Where the lead leaves a splash-proof servo, we need a seal that also takes tugs and steadies the circuit board. Zero is the lead's axis at the case's outer end face; inward is positive.

The lead is flat: three round cores of 1.2 mm, side by side. It will be bonded in. The wall is 1.4 thick, with a notch 5.4 wide and 2.3 high, centred on the lead. A flat cover closes the notch from below, at 1.15 under the axis. Inside, the wall is round, radius 8.4 about an upright axis 9.8 inward. A groove in the cover, 1.05 wide and 0.6 deep, runs round just outside that radius and carries the case's seal ring, of 0.8 cord, across under the notch.

The board's end is straight, 3.8 inward. The board is 0.8 thick and its middle lies 3.35 below the lead. The tray under it has a round wall of radius 7.5 about the same axis, and its floor 5.15 below the lead.

Outside, keep it short and low: the servo is tilted, lead end first, through an opening in a plate. Expect grease and rain. We'll use 50,000 a year.

Nitrile rubber stands the grease, and one compression moulding can do all three jobs.

The neck is 5.8 x 2.7 mm, 0.2 larger all round than the notch, so the wall and cover squeeze it tight. It also presses on the seal ring, which stands 0.2 out of its groove. The lead's slot has three holes of 1.05 mm for cores of 1.2, joined by webs, and grips each core by 0.15.

Inside the wall is a flange 7.6 wide and 3.6 high. Its back follows the round wall, so a tug on the lead presses it flat against the wall and doesn't reach the solder joints.

Below the flange a foot hangs down to the board. It ends in a jaw with lips 0.95 thick that reach 1.2 over the board's edge. The gap is 0.7 for a board of 0.8, so it holds without a fastener.

Outside, a boot supports the lead where it bends. It is 3.8 long, tapers in width from 6.8 to 5.4 and is only 2.7 high, for the tilt into the plate.

CAD program (FreeCAD, mm):

```python
"""Grommet. Origin on the lead's axis at the case's end face; the boot points to -X."""

import math
import FreeCAD as App
import Part
from FreeCAD import Vector

CASE_L = 40.4
CASE_W = 20.0
LOWER_SEAM = 5.0
UPPER_SEAM = 26.6
SLEEVE_DRAFT = 0.5  # the middle case narrows downward, to leave a two-plate mould
END_SPAN = CASE_L - CASE_W  # between the centres of the rooms' round ends
LOWER_ROOM_R = 8.4
LIP_PLAY = 0.05
DECK_TOP = 23.9
DECK_T = 2.3
DECK_UNDER = DECK_TOP - DECK_T
OUTPUT_X = -END_SPAN / 2
MOTOR_L = 18.0
TERMINAL_H = 0.4
BOARD_T, BOARD_R, BOARD_END = 0.8, 7.3, -16.2
BOARD_TOP = DECK_UNDER - MOTOR_L - TERMINAL_H
BOARD_Z = BOARD_TOP - BOARD_T
NOTCH_W, NOTCH_H, GROMMET_W, BOOT_H, GROMMET_OUT = 5.4, 2.3, 6.8, 2.7, 3.8  # the boot is low enough for the servo to tilt into an opening 41 long in a 2 plate
CORE_D, LEAD_Z = 1.2, LOWER_SEAM + NOTCH_H / 2
GROMMET_X = -CASE_L / 2 + (UPPER_SEAM - LEAD_Z) * math.tan(math.radians(SLEEVE_DRAFT))
FLANGE_W, FLANGE_H, GROMMET_SQUEEZE, CORE_SQUEEZE = 7.6, 3.6, 0.2, 0.15  # the lead is also bonded in; a pull goes through the flange to the wall
JAW_T, JAW_REACH, JAW_SQUEEZE = 0.9, 1.2, 0.1  # the grommet's foot grips the end of the board


def line(a, b):
    return Part.LineSegment(a, b).toShape()


def arc(a, b, c):
    return Part.Arc(a, b, c).toShape()


def lead_section(x):
    """The grommet's slot for the flat lead, across X: three cores and the webs between them."""
    r = (CORE_D - CORE_SQUEEZE) / 2
    h = CORE_D / 4
    w = math.sqrt(r**2 - h**2)  # half the width of a core where it meets the web

    def p(y, z):
        return Vector(x, y, z)

    return Part.Face(Part.Wire([
        line(p(w - CORE_D, h), p(-w, h)),
        arc(p(-w, h), p(0, r), p(w, h)),
        line(p(w, h), p(CORE_D - w, h)),
        arc(p(CORE_D - w, h), p(CORE_D + r, 0), p(CORE_D - w, -h)),
        line(p(CORE_D - w, -h), p(w, -h)),
        arc(p(w, -h), p(0, -r), p(-w, -h)),
        line(p(-w, -h), p(w - CORE_D, -h)),
        arc(p(w - CORE_D, -h), p(-CORE_D - r, 0), p(w - CORE_D, h)),
    ]))


def boot_section(x, width, height, r):
    """A rounded rectangle across X."""
    y, z = width / 2, height / 2
    m = r * (1 - math.sqrt(0.5))

    def p(y, z):
        return Vector(x, y, z)

    return Part.Wire([
        line(p(-y + r, -z), p(y - r, -z)),
        arc(p(y - r, -z), p(y - m, -z + m), p(y, -z + r)),
        line(p(y, -z + r), p(y, z - r)),
        arc(p(y, z - r), p(y - m, z - m), p(y - r, z)),
        line(p(y - r, z), p(-y + r, z)),
        arc(p(-y + r, z), p(-y + m, z - m), p(-y, z - r)),
        line(p(-y, z - r), p(-y, -z + r)),
        arc(p(-y, -z + r), p(-y + m, -z + m), p(-y + r, -z)),
    ])


def box_from(x, z, length, width, height):
    """A box that starts at x and is centred on y = 0 and on z."""
    return Part.makeBox(length, width, height, Vector(x, -width / 2, z - height / 2))


seam, front, middle = LOWER_SEAM - LEAD_Z, BOARD_END - GROMMET_X, BOARD_Z + BOARD_T / 2 - LEAD_Z

boot = Part.makeLoft([
    boot_section(-GROMMET_OUT, NOTCH_W, BOOT_H, 0.8),
    boot_section(0, GROMMET_W, BOOT_H, 0.8),
], True, True)

# The neck is a little larger than its notch
neck = box_from(0, 0, front - 1.5, NOTCH_W + 2 * GROMMET_SQUEEZE, NOTCH_H + 2 * GROMMET_SQUEEZE)
parts = [neck]

# The flange lies on the round end wall, and the foot hangs into the cover's tray
foot_h = BOARD_T + 2 * JAW_T
for r, width, low, high in ((LOWER_ROOM_R - LIP_PLAY, FLANGE_W, seam, seam + FLANGE_H), (BOARD_R, NOTCH_W, middle - foot_h / 2, seam)):
    disc = Part.makeCylinder(r, high - low, Vector(OUTPUT_X - GROMMET_X, 0, low))
    parts.append(disc.common(Part.makeBox(2 * front, width, high - low, Vector(-front, -width / 2, low))))

jaws = box_from(front, middle, JAW_REACH, NOTCH_W, foot_h)
jaws = jaws.cut(box_from(front, middle, JAW_REACH, NOTCH_W, BOARD_T - JAW_SQUEEZE))
parts.append(jaws)

grommet = boot.multiFuse(parts).removeSplitter()
lead = lead_section(-front - 1).extrude(Vector(2 * (front + 1), 0, 0))
grommet = grommet.cut(lead).removeSplitter()

result = grommet
Part.show(result)
```
